Two links of a lifting arm, one above the other, end in a fork at the elbow, and each needs a pivot pin there: 80 a year in all. Dimensions are from the fork's middle plane.
- Fork: two 10 mm plates with 25 mm reamed holes, inner faces at ±36. Being welded, it may be up to 3 mm over or under its 92 mm overall width.
- Link: two needle bearings for a 25 mm shaft, 20 mm long, centred at ±22. They have no inner rings.
- A 34 mm washer with an M8 cap screw holds the pin at each end. Shims between washer and fork fill any overhang, and the screws must not squeeze the fork.
- Load 13 kN across the pin; the link swings up to ±30°, slowly, a few times for each of 160,000 crates a year.
- Packed with grease, in a dusty hall.

The needles roll on the pin itself, so its surface has to be hard and smooth. Case-hardening steel 16MnCr5 gives that over a tough core. The pin is cut from bright bar, tapped, hardened with its threads masked, as a hard case would make them brittle, and ground to 24.98 mm, which slides into the 25 mm holes.

Each half of the load, 6.5 kN, acts 19 mm from the middle of its fork plate. That is 124 Nm on 1.5 cm³, or 81 MPa.

The length is 95 mm, the width of the widest fork allowed. The washers then always seat on the pin's ends or on shims that fill the overhang, never on a fork that they could draw in. Each end has an M8 thread 16 mm deep for the washer's screw. The 1 mm chamfers lead the pin through the bearings without scraping the needles.

The part in build123d (millimetres):

```python
"""Elbow pin."""

import math
from build123d import *

PITCH = {3: 0.5, 4: 0.7, 5: 0.8, 6: 1, 8: 1.25, 10: 1.5, 12: 1.75, 16: 1.5, 20: 1.5, 30: 1.5, 32: 1.5, 35: 1.5, 55: 2, 9.73: 0.907,
         13.16: 1.337, 20.96: 1.814}
CORE = {3: 2.5, 4: 3.3, 5: 4.2, 6: 5, 8: 6.8, 10: 8.5, 12: 10.2, 20: 18.5, 13.16: 11.8}
EDGE = 0.6  # usual lead-in on turned edges; this pin has 1
SLIP = 0.04  # play of a pilot in its bore; this pin has half of it
PIN_D = 25
PIN_SCREW = 8
PIN_THREAD = 16
SHIM_T = 1.5
ELBOW_HALF = 46
Z = Vector(0, 0, 1)


def aim(origin, z, x=None):
    """A place whose z, and if given whose x, point along those directions."""
    return Plane(origin, x_dir=x, z_dir=z).location


def near(shapes, point):
    return shapes.sort_by_distance(point)[0]


def half_section(points, edge=EDGE, root=None):
    """The half section (r, z) of a round piece, with a lead-in on its outer corners; root is an inner corner and its radius."""
    corners = list(zip(points[-1:] + points[:-1], points, points[1:] + points[:1]))
    turning = sum(a[0] * b[1] - b[0] * a[1] for a, b, _ in corners)
    outline = []
    for a, b, c in corners:
        back, on = Vector(a) - Vector(b), Vector(c) - Vector(b)
        size = min(edge, 0.4 * back.length, 0.4 * on.length)
        if edge and b[0] > 0 and on.cross(back).Z * turning > 0 and abs(back.dot(on)) < 1e-6:
            outline += [tuple(Vector(b) + way.normalized() * size)[:2] for way in (back, on)]
        else:
            outline.append(b)
    with BuildSketch(Plane.XZ) as sketch:
        Polygon(*(outline if turning > 0 else outline[::-1]), align=None)
        if root:
            fillet(near(sketch.vertices(), root[0]), root[1])
    return sketch.sketch


def steps(*rows):
    """Corners of a stepped outline from rows of (diameter, from, to)."""
    return [(d / 2, z) for d, *ends in rows for z in ends]


def drilled(places, d, depth, core=None, beyond=0):
    """Blind holes that go in against each place's z and end in the drill's point; with a core, the tap drill goes on beyond."""
    tip = (core or d) / 2
    outline = [(0, 0), (d / 2, 0), (d / 2, -depth)] + ([(tip, -depth), (tip, -depth - beyond)] if core else [])
    hole = revolve(half_section(outline + [(0, -depth - beyond - 0.6 * tip)], 0), Axis.Z, mode=Mode.PRIVATE)
    with Locations(*places):
        add(hole, mode=Mode.SUBTRACT)


def tapped(places, d, depth):
    drilled(places, d, depth, CORE[d], math.ceil(3 * PITCH[d]))


d = PIN_D
length = 2 * (ELBOW_HALF + SHIM_T)

with BuildPart() as part:
    revolve(half_section(steps((0, -length / 2), (d - SLIP / 2, -length / 2, length / 2), (0, length / 2)), 1), Axis.Z)
    tapped([aim((0, 0, s * length / 2), s * Z) for s in (-1, 1)], PIN_SCREW, PIN_THREAD)

result = part.part
```
